- Clamps a centrifuge rotor to its hub and holds a snap-on rotor cover. Datum: rotor axis, z from the bench; mm.
- Hub: male M8 × 1.25 thread, z 97.3 to 106.
- Rotor: flat top face at z 96, from radius 6.3 to 23.5. Tube caps begin at radius 25.9, and fingers must reach between them and the nut.
- Cover: guide boss down to z 114 and a 5.3 hole on the axis. Its sliding catch plate lies at z 119.1 to 121.1, moves 1.5 sideways and must be pushed aside as the cover goes down. The roof above it, z 127.7 to 129.5, has a 5.6 hole.
- Spun on by hand, then tightened to 2 N m with a 13 mm spanner.
- Steam at 121 °C for 20 minutes, spilt samples, ethanol.
- One per machine, 3,000 machines a year.

Hand, spanner and cover each get their own length of one turned piece. Stainless 303 bears steam and spills and cuts cleanly on the lathe.

The knurled part is 28 mm across and 12 mm high, which leaves about 12 mm for fingers before the tube caps. Above it a hexagon of 13 mm, 5.5 mm high, takes the spanner; it is the only milled feature. It ends at z 113.5, half a millimetre below the cover's boss.

The thread is 11 mm deep, so the hub's end never touches bottom before the nut clamps.

A 5 mm stud rises to z 130.5. Its tip tapers over 3 mm and pushes the catch plate aside. The plate then drops into a neck 3.5 mm across, from z 118.7 to 121.35, which gives a 0.75 mm shoulder all round and 0.65 mm of axial play.

The part in OpenSCAD (millimetres):

```openscad
// Rotor nut.

$fn = 96;
eps = 0.01;

HUB_TOP = 96;
THREAD_D = 8;
THREAD_PITCH = 1.25;

// knurl, and a hexagon for the spanner
NUT_D = 28;
NUT_H = 12;
NUT_FLATS = 13;
NUT_TOP = 113.5;
STUD_D = 5;
STUD_TOP = 130.5;
CATCH_D = 3.5;

KNOB_Z = 119;
CATCH_T = 2;

CATCH_Z = [KNOB_Z - 0.3, KNOB_Z + CATCH_T + 0.35];
NUT_BORE = 13.5;
NUT_NECK = 14.8;
KNURL_TOP = HUB_TOP + NUT_H;

NUT_OUTSIDE = [
    [0.8, STUD_TOP],
    [STUD_D / 2, STUD_TOP - 3],
    [STUD_D / 2, CATCH_Z[1]],
    [CATCH_D / 2, CATCH_Z[1]],
    [CATCH_D / 2, CATCH_Z[0]],
    [STUD_D / 2, CATCH_Z[0]],
    [STUD_D / 2, NUT_TOP],
    [NUT_NECK / 2 - 0.5, NUT_TOP],
    [NUT_NECK / 2, NUT_TOP - 0.5],
    [NUT_NECK / 2, KNURL_TOP],
    [NUT_D / 2 - 0.6, KNURL_TOP],
    [NUT_D / 2, KNURL_TOP - 0.6],
    [NUT_D / 2, HUB_TOP + 0.6],
    [NUT_D / 2 - 0.6, HUB_TOP]
];

// A solid about z from its half section.
module turned(points) {
    rotate_extrude() polygon(points);
}

// A blind hole down from z = 0, with the drill's point.
module drilled(d, depth) {
    turned([[0, eps], [d / 2, eps], [d / 2, -depth], [0, -depth - 0.3 * d]]);
}

module nut() {
    difference() {
        turned(concat([[0, STUD_TOP]], NUT_OUTSIDE, [[0, HUB_TOP]]));

        // spanner flats
        translate([0, 0, KNURL_TOP])
            linear_extrude(NUT_TOP - KNURL_TOP + eps)
                difference() {
                    circle(d = NUT_D);
                    circle(r = NUT_FLATS / 2 / cos(30), $fn = 6);
                }

        // threaded bore, from below
        translate([0, 0, HUB_TOP]) rotate([180, 0, 0]) {
            drilled(THREAD_D - THREAD_PITCH + 0.05, NUT_BORE);
            translate([0, 0, -(NUT_BORE - 2.5)])
                cylinder(d = THREAD_D, h = NUT_BORE - 2.5 + eps);
        }
    }
}

nut();
```
